This piece links a lever's nose to a moving table and takes a return spring on its far side. Datum: its mounting face, at the nose's mid-height; distances run out from the face, heights up, in mm.

- Mounting: M2 threads at heights ±4. At one of its two places it also clamps the middle of a spring strip, 5.5 wide, from -7.5 to 10.5. There, Ø2 dowels at heights 0 and 7.8 stand 1.5 out of the face, and the strip already fits both.
- Nose: 4 thick, from 2.7 to 6.7 out, heights ±2, crowned R5. It enters from below and pushes outwards with up to 105 N in use and 194 N in an overload.
- Spring: Ø7 outside, on the nose's axis, its end 9.1 out, pressing back with 94 N.
- Room: 9.4 wide, heights -8 to 11.

There must be no backlash. All screws are reached from the spring's side, before the spring goes in. We build 400 a year, for indoor use.

Nose and spring push against each other, so I put one leg between them. The force goes straight through it, and the mounting screws carry only the difference: at most 11 N in use and 100 N in an overload.

A slot open below straddles the nose. It runs from 2.55 to 6.7 mm, which leaves 0.15 mm on the inner side; the spring keeps the outer flank in contact. A 0.5 mm deep cup of 7.2 mm diameter holds the spring's end. The R5 crown on about 3.4 mm of flank gives roughly 480 MPa by Hertz in use and 650 MPa in an overload, so I mill the piece from 42CrMo4 bar at 32 HRC.

The mounting face is 5.5 mm wide and 18 mm high, like the strip's middle, and the body widens to 8 mm at the slot. The lower dowel hole is 2.03 mm and locates; the upper is 2.2 mm and clears, as the strip needs both dowels.

The lower screw is reached through a 5.2 mm hole in the outer leg. The upper one passes above the slot, its head sunk at the spring's seat.

The part in CadQuery (millimetres):

```python
"""Yoke. Straddles the lever's nose. The return spring presses its outer leg on the nose. At one of its two places it clamps the middle of a strip too.
Y runs outwards, with the mounting face at Y = 25.3; Z runs up from the nose's mid-height"""

import cadquery as cq

AXIS_Z = 10.5
M2_CLEAR = 2.4
M2_HEAD = 4.5
PIN_DEPTH = 4.2
LEAD_IN = 0.5
STRIP_LOOSE = 2.03
STRIP_FREE = 2.2
UNDERSIDE = 3
DECK_TOP = 21
LEAF_T = 0.3
LEAF_H = 15
BAR_W = 5.5
BAR_PITCH = 8
PIN_PITCH, CLAMP_TOP = 7.8, DECK_TOP - AXIS_Z  # a middle clamp's second dowel and its top, above the axis
Y_GUIDE = 25
HINGE_LINE = 32
NOSE_T = 4
NOSE_PLAY = 0.15
FLANK = HINGE_LINE - NOSE_T - NOSE_PLAY
YOKE_BASE, YOKE_W, YOKE_ROOF, YOKE_ACCESS = Y_GUIDE + LEAF_T, 8, 2.4, 5.2
SPRING_AT = 34.4
SPRING_CUP = 0.5
SPRING_D = 7
YOKE_FACE = SPRING_AT + SPRING_CUP


def facing_out(y, z):
    """A workplane at that place, its normal along +Y."""
    return cq.Workplane("ZX", origin=(0, y, z))


side = [(BAR_W / 2, YOKE_BASE), (YOKE_W / 2, FLANK), (YOKE_W / 2, YOKE_FACE)]
yoke = (
    cq.Workplane("XY")
    .workplane(offset=CLAMP_TOP)
    .polyline(side + [(-x, y) for x, y in side[::-1]])
    .close()
    .extrude(UNDERSIDE - AXIS_Z - CLAMP_TOP)
)
nose_slot = (
    cq.Workplane("XY", origin=(0, (FLANK + HINGE_LINE) / 2, YOKE_ROOF))
    .rect(2 * YOKE_W, HINGE_LINE - FLANK)
    .extrude(-LEAF_H)
)
yoke = yoke.cut(nose_slot)
yoke = yoke.faces("<Z").edges("|X").sort(lambda e: e.Center().y)[1:3].chamfer(LEAD_IN)

yoke = yoke.copyWorkplane(facing_out(YOKE_FACE, 0)).hole(SPRING_D + 0.2, SPRING_CUP)
for z, seat in ((BAR_PITCH / 2, SPRING_AT), (-BAR_PITCH / 2, FLANK)):
    yoke = yoke.copyWorkplane(facing_out(YOKE_FACE, z)).hole(YOKE_ACCESS, YOKE_FACE - seat)
    # Clearance hole and countersink for ISO 10642 M2, its head flush
    yoke = yoke.copyWorkplane(facing_out(seat, z)).cskHole(M2_CLEAR, M2_HEAD, 90, seat - YOKE_BASE)
for d, z in ((STRIP_LOOSE, 0), (STRIP_FREE, PIN_PITCH)):
    yoke = yoke.copyWorkplane(cq.Workplane("XZ", origin=(0, YOKE_BASE, z))).hole(d, PIN_DEPTH)

result = yoke
```
